This plate closes the rear of a mill's bed and takes its drive screw's thrust, 250 N either way when cutting. Positions are right and up from the screw's axis, seen from outside, in mm.

Outside: NEMA 23 motor, pilot 38.1, M5 on 47.14 square; 16 mm rail shafts passing at (±268, 5), in 28 mm clamps with M5 20 above and below; M4 earth points at (150, 0), (−110, −14), (−60, −14).

Inside: bearing housing, spigot 33.97 x 7, M4 on 48 x 16; beams 30 wide, 60 high at (±228, 5), M5 ports on 22 x 47, 4 mm dowels at (±239, −12) and (±239, 19), spacing loose by 0.5; M6 buffers at (±205, −38); two table ties, M5 at ±46 and ±64, 19 up.

The table's underside is 35 up. Feet with M5 screws stand at (±235, −67). We need 120 a year.

Between the beams this is a strip bent by the screw. In 9.53 mm plate, 66.7 mm deep and clamped over 434 mm, 250 N bends it 0.32 mm. The table ties are there to take most of that, so I keep the plate and give them four M5 threads.

6061 plate is laser-cut to a 566 mm wide arch with two 97 mm legs, which just covers the shaft clamps. The holes are then milled. The motor's pilot recess is 2 mm deep and lies in line with a 34 mm bore for the housing, leaving 7.5 mm of bore for its 7 mm spigot. The housing's screw heads are counterbored, because the motor covers them.

The shafts get 16.5 mm holes, since the clamps hold them. At each beam the lower dowel enters a reamed hole and the upper one a slot 5 mm long. The top edge stays 0.3 mm below the table.

CAD program (CadQuery, mm):

```python
"""Rear plate."""

import cadquery as cq

PLATE = 9.53  # 3/8 inch aluminium plate
LEAD_IN, EDGE_BREAK = 0.5, 0.3
PLATE_BREAK = 0.5  # chamfer round the laser-cut outline, on both faces
CLEAR = {3: 3.4, 4: 4.5, 5: 5.5, 6: 6.6, 8: 9}
PITCH = {3: 0.5, 4: 0.7, 5: 0.8, 6: 1, 8: 1.25}
CORE = {3: 2.5, 4: 3.3, 5: 4.2, 6: 5, 8: 6.8}
SINK = {4: (8, 4.4), 5: (9.5, 5.4)}  # counterbores for cap screws: diameter, depth
DOWEL_D = 4
DOWEL_HOLE = 7
DOWEL_SLOT = 5  # length of the slot, 4 H7 wide, for the second dowel of a pair
BOX_H = 165
BOX_Z = 21
LID_Z = BOX_Z + BOX_H
SHAFT_D = 16
RAIL_H = 25
CLAMP_PITCH = 40
BEAM = (60, 30)
BEAM_PORTS = (47, 22)
BEAM_DOWELS = [(17, 11), (-14, 11)]
MOTOR_PITCH = 47.14
MOTOR_PILOT = 38.1
HOUSING_PITCH = (48, 16)
FLOAT_SPIGOT = (34, 8)
Y_SHAFT_Y, Y_SHAFT_Z, Y_SCREW_Z = 268, 268, 263
END_PLATE_W, LEG_W, ARCH_Z = 566, 97, 231
PAD_H = 10
PAD_Y = 235
BED_TOP = Y_SHAFT_Z + BEAM[0] / 2
ANGLE_Y = 55
ANGLE_PITCH = 18
ANGLE_DROP = 16
CROSS_Z = 225
BED_EARTHS = {"bed": (150, 0), "gantry link": (-110, -14), "carriage link": (-60, -14)}
BED_BEAM_Y = Y_SHAFT_Y - RAIL_H - BEAM[1] / 2


def grid(dx, dy, x=0, y=0):
    """The corners of a rectangle about (x, y); two points if one side is 0."""
    return list(dict.fromkeys((x + i * dx / 2, y + j * dy / 2) for i, j in ((-1, -1), (1, -1), (1, 1), (-1, 1))))


MOTOR_SCREWS = grid(MOTOR_PITCH, MOTOR_PITCH)
HOUSING_SCREWS = grid(*HOUSING_PITCH)
END_SHAFTS = grid(2 * Y_SHAFT_Y, 0, 0, Y_SHAFT_Z - Y_SCREW_Z)
END_BEAM_SCREWS = [p for u in (-BED_BEAM_Y, BED_BEAM_Y) for p in grid(*BEAM_PORTS[::-1], u, Y_SHAFT_Z - Y_SCREW_Z)]
END_DOWELS = [[(side * (BED_BEAM_Y + v), Y_SHAFT_Z - Y_SCREW_Z - u) for u, v in BEAM_DOWELS] for side in (-1, 1)]
END_BUFFERS = grid(410, 0, 0, CROSS_Z - Y_SCREW_Z)
END_SOLE = LID_Z + PAD_H - Y_SCREW_Z
END_HALF = [(END_PLATE_W / 2 - LEG_W, ARCH_Z - Y_SCREW_Z), (END_PLATE_W / 2 - LEG_W, END_SOLE), (END_PLATE_W / 2, END_SOLE),
            (END_PLATE_W / 2, BED_TOP - 0.3 - Y_SCREW_Z)]
END_OUTLINE = END_HALF + [(-u, v) for u, v in reversed(END_HALF)]
CLAMP_SCREWS = [p for centre in END_SHAFTS for p in grid(0, CLAMP_PITCH, *centre)]
ANGLE_SCREWS = [p for u in (-ANGLE_Y, ANGLE_Y) for p in grid(ANGLE_PITCH, 0, u, BED_TOP - ANGLE_DROP - Y_SCREW_Z)]

# plate with rounded corners: 5 mm in the arch, 2 mm elsewhere
plate = cq.Workplane("XY").polyline(END_OUTLINE).close().extrude(PLATE)
plate = plate.edges("|Z").edges(">>Y[-2]").fillet(5)
plate = plate.edges("|Z and (<Y or >Y)").fillet(2)
plate = plate.faces("<Z or >Z").edges().chamfer(PLATE_BREAK)

# dowel holes and slots in the underside
r = DOWEL_D / 2
dowel_hole = (
    cq.Workplane("XZ")
    .polyline([(0, 0), (r, 0), (r, DOWEL_HOLE), (0, DOWEL_HOLE + 0.6 * r)])  # the drill's point
    .close()
    .revolve(360, (0, 0), (0, 1))
)
for first, _ in END_DOWELS:
    plate = plate.cut(dowel_hole.translate((*first, 0)))
dowel_slots = (
    cq.Workplane("XY")
    .pushPoints([second for _, second in END_DOWELS])
    .slot2D(DOWEL_SLOT, DOWEL_D, 90)
    .extrude(DOWEL_HOLE)
)
plate = plate.cut(dowel_slots)
plate = (
    plate.faces("<Z")
    .edges(cq.selectors.BoxSelector((-250, -20, -1), (250, 25, 1)))
    .chamfer(EDGE_BREAK)
)

# the face for a NEMA 23 motor: its pilot, bored in line with the bell housing's seat
plate = (
    plate.faces(">Z").workplane(origin=(0, 0, 0))
    .cboreHole(FLOAT_SPIGOT[0], MOTOR_PILOT + 0.05, 2)
)
plate = (
    plate.faces(">Z")
    .edges("%CIRCLE")
    .edges(cq.selectors.RadiusNthSelector(-1))
    .chamfer(LEAD_IN)
)

# holes through the plate
plate = (
    plate.faces(">Z").workplane(origin=(0, 0, 0))
    .pushPoints(HOUSING_SCREWS).cboreHole(CLEAR[4], *SINK[4])
    .pushPoints(END_SHAFTS).hole(SHAFT_D + 0.5)
    .pushPoints(END_BEAM_SCREWS).hole(CLEAR[5])
    .pushPoints(CLAMP_SCREWS + MOTOR_SCREWS + ANGLE_SCREWS).hole(5)
    .pushPoints(END_BUFFERS).hole(6)
    .pushPoints(list(BED_EARTHS.values())).hole(4)
)

# bed screws, tapped into the soles of the legs
result = (
    plate.copyWorkplane(cq.Workplane("XZ", origin=(0, END_SOLE, 0)))
    .pushPoints(grid(2 * PAD_Y, 0, 0, PLATE / 2))
    .cboreHole(CORE[5], 5, 15, 15 + 2 * PITCH[5])
)
```
